- Spine of a screw driving head: everything on the head hangs on it.
- Datum: its front face; y across, z up from the arm's datum.
- Behind, the arm's end: M6 threads at y = ±11 and ±34, 4 mm dowels at y = ±22.5, all at z = 22.
- In front, a 15 mm wide rail, 280 long, centred at y = 20, z = 8, with seven M3 screws 40 mm apart. A slider passes 2 mm off the face. A screw bearing's block takes M4 at y = -31 and -3, z = -138.
- On top, at z = 154, a motor bridge: M5 at y = -17, 12 and 33.
- Below, at z = -158, the nozzle's bracket: M5 at y = 0 and ±17, dowels at ±29.
- On the edges: an ejector at y = 43 (M3, z = -110 and -74) and a camera post at y = -43 (M4, z = -8 and 6).
- Also a circuit board behind (M3, y = 9.5 and 36.5, z = 58.5 and 133.5) and the slider's M6 stop in front (y = -34, z = -45).
- Up to 510 N upward at the bit, 89 mm in front.
- 120 a year.

Rail, nozzle and camera must keep their places relative to each other, so one plate carries them all. I mill it from 6061 and anodise it. It is 86 mm wide and 312 high, as its neighbours set.

The thickness is 12 mm because M5 threads go into its top and bottom edges, with 3.5 mm of metal on each side.

The M6 heads that hold it to the arm are sunk 7 mm, 1 mm below the face. The rail runs over part of one of them, and the slider passes close by. These screws therefore go in before the rail.

The row of sunk heads is the weakest section: 34 mm of full width remains there. The bit's 510 N, 95 mm in front of the plate's middle, bends it with 48 N m, which makes 48,450 / (34 × 12² / 6) = 59 MPa, about a fifth of yield.

Two pressed 3 mm pins give the rail an edge to lie against. Dowels locate arm and nozzle.

The model, in FreeCAD:

```python
"""Back plate."""

import FreeCAD as App
import Part
from FreeCAD import Vector

SLIDE_STROKE = 80
PITCH = {2: 0.4, 3: 0.5, 4: 0.7, 5: 0.8, 6: 1, 8: 1.25}
CORE = {2: 1.6, 3: 2.5, 4: 3.3, 5: 4.2, 6: 5, 8: 6.8}
CLEAR = {2: 2.4, 3: 3.4, 4: 4.5, 5: 5.5, 6: 6.6, 8: 9}
SINK = {3: 6.5, 4: 8, 5: 9.5, 6: 11, 8: 15}
PRESS = 0.03  # off the reamed hole of a pressed pin
DOWEL_D, DOWEL_L, DOWEL_SEAT, DOWEL_SLIP = 4, 12, 7, 0.01  # locating dowels: pressed so deep into one piece, and a sliding fit in the other
RAIL_PIN_D = 3
RAIL_PIN_SEAT = 5
MINI_15 = (15, 10, 40, 3, 6, 4.5, 16, 4, 32, 42, 20, 25, 4)
BACK_T = 12
BACK_W, BACK_BOTTOM, BACK_TOP = 86, -158, 154
BACK_BOLTS = [(y, 22) for y in (-34, -11, 11, 34)]
BACK_DOWELS = [(-22.5, 22), (22.5, 22)]
SLIDE_RAIL_Y = 20
SLIDE_RAIL_Z = 8
SLIDE_RAIL_L = 280
SLIDE_RAIL_PINS = [(SLIDE_RAIL_Y - (MINI_15[0] + RAIL_PIN_D) / 2, SLIDE_RAIL_Z + s * 100) for s in (-1, 1)]
SLIDE_SCREW = (16, -17)
END_BLOCK_Z, END_BLOCK = -148, (30, 38, 20)  # deep, wide, high
END_BLOCK_PITCH = 28
BRIDGE_BOLT_YS = (-17, 12, 33)
BOARD_AT = (23, 96)
BOARD_HOLES = [(u * 13.5, v * 37.5) for u in (-1, 1) for v in (-1, 1)]
EJECTOR_Z = -92
EJECTOR_PITCH = 36
SLIDER_Z = 40
SLIDE_STOP = (-34, SLIDER_Z - SLIDE_STROKE - 5)
BRACKET_BOLT_YS = (-17, 0, 17)
BRACKET_DOWEL_YS = (-29, 29)
POST_BOLT_ZS = (-8, 6)
PX = Vector(1, 0, 0)
PY = Vector(0, 1, 0)
MY = Vector(0, -1, 0)
PZ = Vector(0, 0, 1)
MZ = Vector(0, 0, -1)


def facing(way, points):
    """Places at these points that look that way: out of the face that is drilled, or along a screw toward its head."""
    return [(Vector(*p), way) for p in points]


def flat(z, points, way=PZ):
    return facing(way, [(x, y, z) for x, y in points])


def upright(x, points, way=PX):
    return facing(way, [(x, y, z) for y, z in points])


def sideways(y, points):
    return facing(PY if y > 0 else MY, [(x, y, z) for x, z in points])


def shifted(points, dx, dy):
    return [(x + dx, y + dy) for x, y in points]


def bored(places, d, depth):
    return [Part.makeCylinder(d / 2, depth, p, -way) for p, way in places]


def tapped(places, d, depth):
    """A blind thread; its core hole runs two pitches further."""
    return bored(places, CORE[d], depth + 2 * PITCH[d]) + bored(places, d, depth)


def counterbored(seats, d, below, above):
    """A clearance hole under each screw's seat, and room for its head over it."""
    heads = [Part.makeCylinder(SINK[d] / 2, above, p, way) for p, way in seats]
    return bored(seats, CLEAR[d], below) + heads


def dowel_seats(places, d=DOWEL_D, depth=DOWEL_SEAT):
    return bored(places, d - PRESS, depth)


def dowel_holes(places, depth=DOWEL_L - DOWEL_SEAT + 1):
    return bored(places, DOWEL_D + DOWEL_SLIP, depth)


def rail_holes(rail, length):
    count = int((length - 12) // rail[2]) + 1
    return [(k - (count - 1) / 2) * rail[2] for k in range(count)]


SLIDE_RAIL_BOLTS = [(SLIDE_RAIL_Y, SLIDE_RAIL_Z + z) for z in rail_holes(MINI_15, SLIDE_RAIL_L)]
END_BLOCK_BOLTS = [(SLIDE_SCREW[1] + s * END_BLOCK_PITCH / 2, END_BLOCK_Z + END_BLOCK[2] / 2) for s in (-1, 1)]
BRIDGE_BOLTS = [(-BACK_T / 2, y) for y in BRIDGE_BOLT_YS]
BRACKET_BOLTS, BRACKET_DOWELS = ([(-BACK_T / 2, y) for y in ys] for ys in (BRACKET_BOLT_YS, BRACKET_DOWEL_YS))
EJECTOR_BOLTS = [(-BACK_T / 2, EJECTOR_Z + s * EJECTOR_PITCH / 2) for s in (-1, 1)]
POST_BOLTS = [(-BACK_T / 2, z) for z in POST_BOLT_ZS]

plate = Part.makeBox(BACK_T, BACK_W, BACK_TOP - BACK_BOTTOM, Vector(-BACK_T, -BACK_W / 2, BACK_BOTTOM))

holes = counterbored(upright(-7, BACK_BOLTS), 6, BACK_T, 7)
holes += dowel_holes(upright(0, BACK_DOWELS), BACK_T)
holes += dowel_seats(upright(0, SLIDE_RAIL_PINS), RAIL_PIN_D, RAIL_PIN_SEAT)
holes += bored(upright(0, SLIDE_RAIL_BOLTS + shifted(BOARD_HOLES, *BOARD_AT)), 3, BACK_T)
holes += bored(upright(0, END_BLOCK_BOLTS), 4, BACK_T)
holes += bored(upright(0, [SLIDE_STOP]), 6, BACK_T)
holes += tapped(flat(BACK_TOP, BRIDGE_BOLTS), 5, 12)
holes += tapped(flat(BACK_BOTTOM, BRACKET_BOLTS, MZ), 5, 12)
holes += dowel_seats(flat(BACK_BOTTOM, BRACKET_DOWELS, MZ))
holes += tapped(sideways(BACK_W / 2, EJECTOR_BOLTS), 3, 10)
holes += tapped(sideways(-BACK_W / 2, POST_BOLTS), 4, 10)

result = plate.cut(holes)
Part.show(result)
```
